Forty times a year, a turbine needs a passage that turns 0.19 m³/s of slightly silty water from a penstock rising at 45° into a level nozzle, at 17.7 bar and a 27 bar proof test. From the nozzle face on the jet's axis, s runs back and h up: the nozzle brings sixteen M20 on 330 mm, four M16 on 356 mm and a 264 mm centring ring reaching 20 mm in; the penstock flange is EN 1092-2 DN250 PN25, its face centred at s = 736.5, h = −381.3. A 40 mm control rod leaves along the axis through a 50 × 60 mm bush and five 8 mm packings, pressed in by a gland on two M12 studs 96 mm apart, to a drive at s = 788 with a 160 mm recess and six M12 on 236 mm, which pushes or pulls with up to 21 kN; the right side, seen from the drive, carries a trip bracket (s = 191, h = 40, 156 mm out, four M10 set 58 mm along s and 60 mm up), a terminal box (s = 650, h = 0, 100 mm out, two M6 set 104 mm along s) and a cable clip (s = 481, h = 30, 170 mm out, one M5), the top a G1/2 gauge, and a hoist must be able to lift it.

The piece is a pressure pipe and also the frame for the rod's drive. One ductile iron casting joins both without welds under pressure. At 40 a year it is cast in sand round milled foam patterns, so the crossing pipe, sleeve and ribs need no draft and no core boxes.

The bore is 248 mm, which keeps the water at 3.9 m/s, and the turn has a 365 mm radius. The wall is 12.5 mm. At 27 bar the hoop stress is 2.7 × 124 / 12.5 = 27 MPa, rising to about 34 MPa on the inside of the turn. The opening for the rod is left to the proof test.

A 120 mm sleeve carries the rod out to a 280 mm flange. Ribs 16 mm thick above and below tie it to the pipe against the drive's push, and the upper one holds a 36 mm lifting eye.

Bush seat, 56 mm packing bore and locating spigot share one axis. Pads and bosses are cast proud and faced.

CAD program (CadQuery, mm):

```python
"""Inlet bend. The origin lies on the jet's axis at the back of the nozzle flange, so s is 26 less here than from the nozzle face; t runs out to the side with the pads, h up."""

import math
import cadquery as cq

PITCH = {2.5: 0.45, 3: 0.5, 4: 0.7, 5: 0.8, 6: 1, 8: 1.25, 10: 1.5, 12: 1.75, 16: 2, 20: 2.5}
CLEAR = {3: 3.4, 4: 4.5, 5: 5.5, 6: 6.6, 8: 9, 10: 11, 12: 13.5, 16: 17.5, 20: 22}
EDGE = 0.5  # cut edges that a hand meets are broken so much before painting
WIDE_PILOT = 0.15
STOCK = 3
BLEND = 5
G12 = 20.955
G12_CORE = 19
LUG_R = 40
LUG_HOLE = 36
FLANGE_D = 396
FLANGE_T = 26
FLANGE_BOLTS, HOLDER_SCREWS = (330, 16, 0), (356, 4, 33.75)
PIPE_D, PIPE_BORE, BEND_START, BEND_R, BEND_ANGLE, LEG = 273, 248, 178, 365, 45, 388
INLET_D, INLET_T, INLET_FACE_D, INLET_FACE_T, INLET_HOLES, INLET_HOLE_D = 425, 26, 330, 3, (370, 12, 15), 31  # EN 1092-2 DN250 PN25
SLEEVE_D, SLEEVE_END, YOKE_FLANGE_D, YOKE_FLANGE_T, YOKE_BOLTS = 120, 762, 280, 26, (236, 6, 0)
YOKE_SPIGOT_D, SPIGOT_L = 160, 4
RIB_T, RIB_H, EYE_AT = 16, 131, (285, 149)
GAUGE_S, GAUGE_D, GAUGE_H = 112, 42, 155
HOLDER_RING = (278, 5)
SQUEEZE = 0.2
SUPPORT_D = 264
SUPPORT_S = -30
SUPPORT_RING_L = 24
ROD_D = 40
BUSH_D = 50
ROD_BUSH_L = 60
PACKING_S = 706
PACKING = 8
SLEEVE_BUSH_S, STUD_THREAD_L, PAD_THREAD_L, BOX_THREAD_L, PORT_THREAD_L = PACKING_S - ROD_BUSH_L, 20, 16, 15, 20
FLANGE_BACK_D = 292  # the bolts' seat begins here
FLANGE_BACK = [(FLANGE_BACK_D / 2, 0), (FLANGE_D / 2 - 2, 0), (FLANGE_D / 2 + 1, -3), (FLANGE_D / 2 + 1, 2 * STOCK), (FLANGE_BACK_D / 2 - STOCK - EDGE, 2 * STOCK), (FLANGE_BACK_D / 2, STOCK - EDGE)]
FLANGE_EDGES = [[(d / 2 + r, s + out * z) for r, z in ((EDGE, -2 * EDGE), (EDGE, 2 * STOCK), (-EDGE - 2 * STOCK, 2 * STOCK))] for d, s, out in ((FLANGE_D, -FLANGE_T, -1), (YOKE_FLANGE_D, SLEEVE_END, 1))]
STUDS = (96, 2, 0)
BRACKET_AT = (165, 40)
BRACKET_T = 156
BRACKET_W = 90
BRACKET_H = 96
BRACKET_BOLTS = [(along, up) for along in (-29, 29) for up in (-30, 30)]
BOX_S = 624
BOX_T = 100
BOX_FEET = (104, 2, 0)
SIDE_BOSS_D = 28
BEND_CLIP_AT = (455, 30)
BEND_CLIP_T = 170


def turn(point, angle, about=(0, 0)):
    """A point turned by an angle, and counted from another."""
    c, s = math.cos(math.radians(angle)), math.sin(math.radians(angle))
    return (about[0] + point[0] * c - point[1] * s, about[1] + point[0] * s + point[1] * c, *point[2:])


def circle_of(pattern):
    d, count, first = pattern
    return [turn((d / 2, 0), first + 360 * k / count) for k in range(count)]


inlet_at = turn((LEG, BEND_R), -BEND_ANGLE, (BEND_START, -BEND_R))
inlet_dir = turn((1, 0), -BEND_ANGLE)
INLET = cq.Plane((inlet_at[0], 0, inlet_at[1]), (0, 1, 0), (inlet_dir[0], 0, inlet_dir[1]))  # the inlet's face, in s, t, h
INLET_SECTION = cq.Plane(INLET.origin, INLET.zDir, INLET.yDir)  # x runs out of the inlet
PAD_BOLTS = [turn(p, 0, BRACKET_AT) for p in BRACKET_BOLTS]
SIDE_BOSSES = [(BOX_T, 6, [turn(p, 0, (BOX_S, 0)) for p in circle_of(BOX_FEET)]), (BEND_CLIP_T, 5, [BEND_CLIP_AT])]  # on the bend, for terminal box and cable clip: t, thread, places


def outline(*points):
    """A polygon; a third number rounds that corner."""
    area = sum(a[0] * b[1] - a[1] * b[0] for a, b in zip(points, points[1:] + points[:1]))
    corners = [p[:2] for p in (points if area > 0 else points[::-1])]
    sketch = cq.Sketch().polygon(corners + corners[:1])
    for x, y, radius in (p for p in points if len(p) == 3):
        sketch = sketch.vertices(cq.selectors.NearestToPointSelector((x, y, 0))).fillet(radius).reset()
    return sketch


def turned(*points, plane="XY"):
    """A section turned about the plane's x axis, as x and radius."""
    return cq.Workplane(plane).placeSketch(outline(*points)).revolve(360, (0, 0, 0), (1, 0, 0))


def rib(*points):
    """A plate in the middle plane."""
    return cq.Workplane("XZ", origin=(0, RIB_T / 2, 0)).placeSketch(outline(*points)).extrude(RIB_T)


def boss(d, start, end, at=((0, 0),), plane="XY"):
    """Cylinders along the plane's normal."""
    return cq.Workplane(plane).workplane(offset=start).pushPoints(at).circle(d / 2).extrude(end - start)


def tapped(d, start, end, at=((0, 0),), plane="XY"):
    """Blind threads, drilled three pitches deeper."""
    drilled = end + math.copysign(3 * PITCH[d], end - start)
    return boss(d, start, end, at, plane).union(boss(d - PITCH[d], start, drilled, at, plane))


def blended(body, feature):
    """The body with a feature added, and the edges between the two filleted."""
    old = cq.Compound.makeCompound(body.edges().vals() + feature.edges().vals())
    return (
        body.union(feature)
        .edges()
        .filter(lambda e: cq.Vertex.makeVertex(*e.positionAt(0.5).toTuple()).distance(old) > 0.01)
        .fillet(BLEND)
    )


def groove_sizes(ring):
    """An O-ring's groove in a face: inner and outer radius, depth. The pressure seats the ring on its outer wall."""
    outer = ring[0] / 2 + ring[1]
    return outer - 1.4 * ring[1], outer, (1 - SQUEEZE) * ring[1]


def ring_groove(ring, s):
    """The groove, in a face at s that looks toward -x."""
    inner, outer, depth = groove_sizes(ring)
    return turned((s, inner), (s, outer), (s + depth, outer), (s + depth, inner))


def waterway(d, past=0):
    """The bend's run at one diameter, from the nozzle flange to the inlet."""
    start = cq.Plane((BEND_START, 0, 0), (0, 0, -1), (1, 0, 0))
    straight = cq.Workplane(start).circle(d / 2).extrude(-BEND_START - FLANGE_T - past)
    curve = cq.Workplane(start).circle(d / 2).revolve(BEND_ANGLE, (BEND_R, 0, 0), (BEND_R, 1, 0))
    return straight.union(curve).union(boss(d, -LEG, past, plane=INLET))


def bend_casting():
    """x is s, y is t, z is h."""
    pipe, back, neck, stock = PIPE_D / 2, SLEEVE_END - YOKE_FLANGE_T, -INLET_T - INLET_FACE_T, STOCK + 1
    face, end = -FLANGE_T - stock, SLEEVE_END + SPIGOT_L + stock
    casting = waterway(PIPE_D)
    casting = casting.union(turned((face, 0), (face, FLANGE_D / 2), (STOCK, FLANGE_D / 2), (STOCK, pipe + 3, 5), (30, pipe - 1), (30, 0)))  # nozzle flange
    casting = casting.union(turned((stock, 0), (stock, INLET_FACE_D / 2 - stock), (-INLET_FACE_T, INLET_FACE_D / 2 + INLET_FACE_T), (-INLET_FACE_T, INLET_D / 2, 2), (neck, INLET_D / 2, 3), (neck, pipe + 5, 8),
                                   (neck - 36, pipe - 1), (neck - 36, 0), plane=INLET_SECTION))
    casting = casting.union(turned((EYE_AT[0], 0), (EYE_AT[0], SLEEVE_D / 2), (back, SLEEVE_D / 2, 12), (back, YOKE_FLANGE_D / 2, 3), (SLEEVE_END + stock, YOKE_FLANGE_D / 2), (SLEEVE_END + stock, YOKE_SPIGOT_D / 2 + stock),
                                   (end, YOKE_SPIGOT_D / 2 + stock), (end, 0)))  # rod sleeve and its flange
    casting = casting.edges("%BSPLINE").fillet(20)
    s, h = EYE_AT
    casting = blended(casting, rib((s - 78, h - 42), (s - 14, h + 74, LUG_R), (s + 57, RIB_H, 30), (back + 5, RIB_H), (back + 5, 0), (s - 78, 0)))  # upper rib and lifting eye
    casting = blended(casting, rib((back + 5, 0), (back + 5, 8 - RIB_H), (back - 80, -RIB_H - 55), (BEND_START + 40, 0)))
    casting = blended(casting, boss(GAUGE_D, 0, GAUGE_H + stock, [(GAUGE_S, 0)]))
    pad = (
        cq.Workplane("XZ", origin=(0, BRACKET_T + stock, 0))
        .center(*BRACKET_AT)
        .rect(BRACKET_W, BRACKET_H)
        .extrude(BRACKET_T / 2)
        .edges("|Y")
        .fillet(8)
    )  # pad for the trip bracket
    casting = blended(casting, pad)
    for t, _, places in SIDE_BOSSES:
        casting = blended(casting, boss(SIDE_BOSS_D, -t - stock, 0, places, "XZ"))
    casting = casting.cut(boss(LUG_HOLE, -RIB_T, RIB_T, [EYE_AT], "XZ"))
    casting = casting.cut(waterway(PIPE_BORE, stock))
    casting = casting.cut(turned((stock, 0), (stock, PIPE_BORE / 2 + stock + 1), (-2, PIPE_BORE / 2 - 1), (-2, 0), plane=INLET_SECTION))  # the inlet's mouth is cast flared
    return casting.cut(turned((EYE_AT[0], 0), (EYE_AT[0], SLEEVE_D / 2 - 15), (SLEEVE_BUSH_S - 16, SLEEVE_D / 2 - 15, 12), (SLEEVE_BUSH_S - 16, ROD_D / 2 - 2), (end, ROD_D / 2 - 2), (end, 0)))


end, spigot, box = SLEEVE_END + SPIGOT_L, (YOKE_SPIGOT_D - WIDE_PILOT) / 2, ROD_D / 2 + PACKING
bend = bend_casting()
bend = bend.cut(turned((SLEEVE_END, spigot), (end, spigot), (end, box + 1), (end - 1, box), (PACKING_S, box), (PACKING_S, BUSH_D / 2), (SLEEVE_BUSH_S, BUSH_D / 2), (SLEEVE_BUSH_S, ROD_D / 2 + 2), (SLEEVE_BUSH_S - 20, ROD_D / 2 + 2),
                       (SLEEVE_BUSH_S - 20, 0), (end + 10, 0), (end + 10, YOKE_FLANGE_D / 2 + 1), (SLEEVE_END, YOKE_FLANGE_D / 2 + 1)))  # spigot, stuffing box and the bush's seat

bend = (
    bend.cut(tapped(12, end, end - STUD_THREAD_L, circle_of(STUDS), "YZ"))
    .cut(boss(12, SLEEVE_END - YOKE_FLANGE_T, SLEEVE_END, circle_of(YOKE_BOLTS), "YZ"))
    .cut(boss(FLANGE_D + 2, -FLANGE_T - 10, -FLANGE_T, plane="YZ"))
    .cut(boss(SUPPORT_D, -FLANGE_T, SUPPORT_S + SUPPORT_RING_L, plane="YZ"))
    .cut(boss(CLEAR[20], -FLANGE_T, 0, circle_of(FLANGE_BOLTS), "YZ"))
    .cut(boss(16, -FLANGE_T, 0, circle_of(HOLDER_SCREWS), "YZ"))
)
for corners in (FLANGE_BACK, *FLANGE_EDGES):
    bend = bend.cut(turned(*[(s, r) for r, s in corners]))
bend = bend.cut(ring_groove(HOLDER_RING, -FLANGE_T))

# inlet flange, its holes broken on both sides
bend = (
    bend.cut(boss(INLET_D, 0, 10, plane=INLET))
    .cut(boss(INLET_HOLE_D, -INLET_FACE_T - INLET_T, -INLET_FACE_T, circle_of(INLET_HOLES), INLET))
    .edges("%CIRCLE")
    .filter(lambda e: abs(e.radius() - INLET_HOLE_D / 2) < 1e-4)
    .chamfer(EDGE)
)

# gauge port
bend = (
    bend.cut(boss(GAUGE_D + 2, GAUGE_H, GAUGE_H + 10, [(GAUGE_S, 0)]))
    .cut(boss(G12, GAUGE_H - PORT_THREAD_L, GAUGE_H, [(GAUGE_S, 0)]))
    .cut(boss(G12_CORE, 0, GAUGE_H, [(GAUGE_S, 0)]))
)

# bracket pad and side bosses
bend = bend.cut(boss(2 * BRACKET_W, -BRACKET_T - 10, -BRACKET_T, [BRACKET_AT], "XZ"))
bend = bend.cut(tapped(10, -BRACKET_T, PAD_THREAD_L - BRACKET_T, PAD_BOLTS, "XZ"))
for t, d, places in SIDE_BOSSES:
    bend = bend.cut(boss(SIDE_BOSS_D + 2, -t - 10, -t, places, "XZ"))
    bend = bend.cut(tapped(d, -t, BOX_THREAD_L - t, places, "XZ"))

result = bend
```
